Cover the belt drive at the rear of a robot's elbow. Datum: the flat rear face of the housing, where the roll axis leaves it; y left, z up.

The housing's face is bounded by a 77 mm radius about the axis and a 47 mm radius about the motor's shaft at y = 111.4, joined by straight sides. Within it, a 133 mm opening round the axis and a pocket that reaches 42 mm from the motor's shaft must be sealed. M4 threads lie at (-18.5, ±69), (-71.5, 0) and (70, ±53). A foam gasket takes up 1 mm; a steel ring round each screw, 6 mm across and 1 mm high, stops its squeeze there.

Pulleys and screw heads reach 19 mm behind the face. A 50 mm plastic tube turns slowly on the axis and passes out through the cover; a 50 x 60 x 4 lip seal goes round it. Other equipment starts 35 mm behind the face.

Spatter, dust and splashing water, IP54. Hands touch it in service. 1,500 a year.

Hot spatter rules out a thin plastic lid. The shape is a shallow cup with draft, which a permanent mould gives cleanly, so it is gravity die cast in A356, faced on the rim, tumbled and painted.

The outline follows the housing's two arcs, which puts the rim outside the 133 mm opening and, with its inner edge 43 mm from the motor's shaft, just outside the pocket. The cup is 24 mm high with a 4 mm wall. With the gasket, 24 + 1 - 4 = 21 mm is free inside, 2 mm more than the pulleys need, and the back ends 25 mm behind the face.

The 4 mm wall is also the width of the lip seal, so its seat is simply a 60 mm bore through it. Five bosses stand inside the rim and carry the screws' load through the steel rings to the housing. Counterbores 12 mm deep sink the heads and keep the screws short. The outer edge is rounded by 8 mm.

CAD program (build123d, mm):

```python
"""Belt cover. The brief's datum lies at x = 75, y = 0, z = 200, and x points forward, into the housing.
The rim is drawn on the housing's face; the gasket sets it 1 mm further back."""

import math
from typing import NamedTuple
from build123d import *

AFT = (-1, 0, 0)
PITCH = {3: 0.5, 4: 0.7, 5: 0.8, 6: 1, 8: 1.25, 10: 1.5, 12: 1.75, 14: 2, 16: 2, 24: 3}
CLEAR = {3: 3.4, 4: 4.5, 5: 5.5, 6: 6.6, 8: 9, 10: 11, 12: 13.5, 14: 15.5, 16: 18}
COVER_WALL = 4
LEAD_IN = 0.5
CHAMFER = (LEAD_IN, 45)


class Holes(NamedTuple):
    """Like holes: their mouths, the way out of the metal, diameter, depth, tapped length, counterbore (diameter, depth), reamed length."""
    at: list
    out: tuple
    d: float
    depth: float
    thread: float = 0
    sink: tuple = (0, 0)
    reamed: float = 0


class Seat(NamedTuple):
    """A stepped bore: its mouth, the way out of the metal, each step's diameter and depth from the mouth, and the lead-ins by their steps."""
    at: tuple
    out: tuple
    steps: list
    leads: dict = {0: CHAMFER}


def polar(r, degrees, centre=(0, 0)):
    return centre[0] + r * math.cos(math.radians(degrees)), centre[1] + r * math.sin(math.radians(degrees))


def on_x(x, points):
    return [(x, y, z) for y, z in points]


def belt_centres(length, small, large):
    run = length - (small + large) * BELT_PITCH / 2
    return round((run + math.sqrt(run ** 2 - 2 * ((large - small) * BELT_PITCH / math.pi) ** 2)) / 4, 1)


ROLL_Z = 200
BELT_PITCH = 5
BARREL_REAR = 75
BARREL_R = 77
ROLL_PULLEYS, ROLL_BELT = (30, 50), 425
MOTOR_4_Y = belt_centres(ROLL_BELT, *ROLL_PULLEYS)
BELT_CASE = [(0, ROLL_Z, BARREL_R), (MOTOR_4_Y, ROLL_Z, 47)]
BELT_COVER_H, BELT_COVER_SCREWS = 24, [*(polar(71.5, a, (0, ROLL_Z)) for a in (105, 180, 255)), (70, ROLL_Z + 53), (70, ROLL_Z - 53)]
GUIDE_SEAL_D = 60
BELT_COVER_SEAT = Seat((BARREL_REAR - BELT_COVER_H, 0, ROLL_Z), AFT, [(GUIDE_SEAL_D, COVER_WALL)])
BELT_COVER_HOLES = Holes(on_x(BARREL_REAR - BELT_COVER_H, BELT_COVER_SCREWS), AFT, CLEAR[4], BELT_COVER_H, sink=(7.5, 12))


def front(x):
    return Plane.YZ.offset(x)


def wrap(circles, inset=0):
    """The face inside a band that is laid anticlockwise round circles (u, v, radius); a negative radius is a hollow."""
    circles = [(u, v, r - inset) for u, v, r in circles]
    normals = [math.degrees(math.atan2(b[1] - a[1], b[0] - a[0]) - math.acos((a[2] - b[2]) / math.dist(a[:2], b[:2])))
               for a, b in zip(circles, circles[1:] + circles[:1])]
    edges = []
    for k, (a, b) in enumerate(zip(circles, circles[1:] + circles[:1])):
        sweep = (normals[k] - normals[k - 1]) % 360 - 360 * (a[2] < 0)
        edges.append(Edge.make_three_point_arc(*(polar(a[2], normals[k - 1] + sweep * f, a) for f in (0, 0.5, 1))))
        edges.append(Edge.make_line(polar(a[2], normals[k], a), polar(b[2], normals[k], b)))
    return Face(Wire(edges))


def disc(r, centre=(0, 0)):
    return Face(Wire.make_circle(r, Plane((centre[0], centre[1], 0))))


def pad(plane, outline, height, draft=0, edge=0):
    """An outline raised from a plane (sunk, if the height is negative), with draft and a rounded far edge."""
    with BuildPart() as p:
        extrude(outline, abs(height), taper=draft)
        if edge:
            fillet(p.faces().sort_by(Axis.Z)[-1].edges(), edge)
    solid = p.part.solid()
    return (solid.mirror(Plane.XY) if height < 0 else solid).moved(plane.location)


def turned(profile, plane=Plane.XY):
    """A profile of (radius, height) points revolved about a plane's normal."""
    face = Face(Wire.make_polygon([(r, 0, z) for r, z in profile]))
    return Solid.revolve(face, 360, Axis.Z).moved(plane.location)


def cut(*solids):
    add(list(solids), mode=Mode.SUBTRACT)


def drill(*patterns):
    """Drills, counterbores and taps the piece that is being built. Blind holes end in the drill's point."""
    tools = []
    for h in patterns:
        r, sized = (h.d - (PITCH[h.d] if h.thread else 0.2)) / 2, h.thread + h.reamed
        profile = [(0, 0), (h.sink[0] / 2, 0), (h.sink[0] / 2, -h.sink[1]), (h.d / 2, -h.sink[1])] if h.sink[0] else [(0, 0), (h.d / 2, 0)]
        if 0 < sized < h.depth:
            profile += [(h.d / 2, -sized), (r, -sized), (r, -h.depth), (0, -h.depth - r * math.tan(math.radians(20)))]
        else:
            profile += [(h.d / 2, -h.depth), (0, -h.depth)]
        tools += [turned(profile, Plane(p, z_dir=h.out)) for p in h.at]
    cut(*tools)


def bore(*seats):
    """Bores stepped seats with their lead-ins into the piece that is being built."""
    for seat in seats:
        profile, top = [(0, 0)], 0
        for k, (d, depth) in enumerate(seat.steps):
            lead, angle = seat.leads.get(k, (0, 0))
            mouth = [(d / 2 + lead * math.tan(math.radians(angle)), -top)] if lead else []
            profile, top = profile + mouth + [(d / 2, -top - lead), (d / 2, -depth)], depth
        cut(turned(profile + [(0, -top)], Plane(seat.at, z_dir=seat.out)))


def cup(plane, outline, height, screws, edge, stock, hollow):
    """A cast cover with a boss round each screw; its rim lies on the plane."""
    s = math.copysign(1, height)
    foot = plane.offset(-2 * s)
    with BuildPart() as p:
        add(pad(foot, wrap(outline, 0.9), height + 2 * s, 3, edge))
        add([pad(foot, disc(5.6, at), height - s, 2) for at in screws])
        if hollow:
            with BuildPart(mode=Mode.SUBTRACT):
                add(pad(foot, wrap(outline, 0.9 + COVER_WALL), height + s * (2 - COVER_WALL), 3, edge - COVER_WALL))
                cut(*(pad(plane.offset(height), disc(5.8, at), -height - 3 * s, 2) for at in screws))
        cut(pad(plane.offset(-s * stock), disc(600), -5 * s))
    return p.part


def belt_cover_casting(stock=0, hollow=True):
    return cup(front(BARREL_REAR), [(y, z, r + 1) for y, z, r in BELT_CASE], -BELT_COVER_H, BELT_COVER_SCREWS, 8, stock, hollow)


with BuildPart() as p:
    add(belt_cover_casting())
    bore(BELT_COVER_SEAT)
    drill(BELT_COVER_HOLES)

result = p.part
```
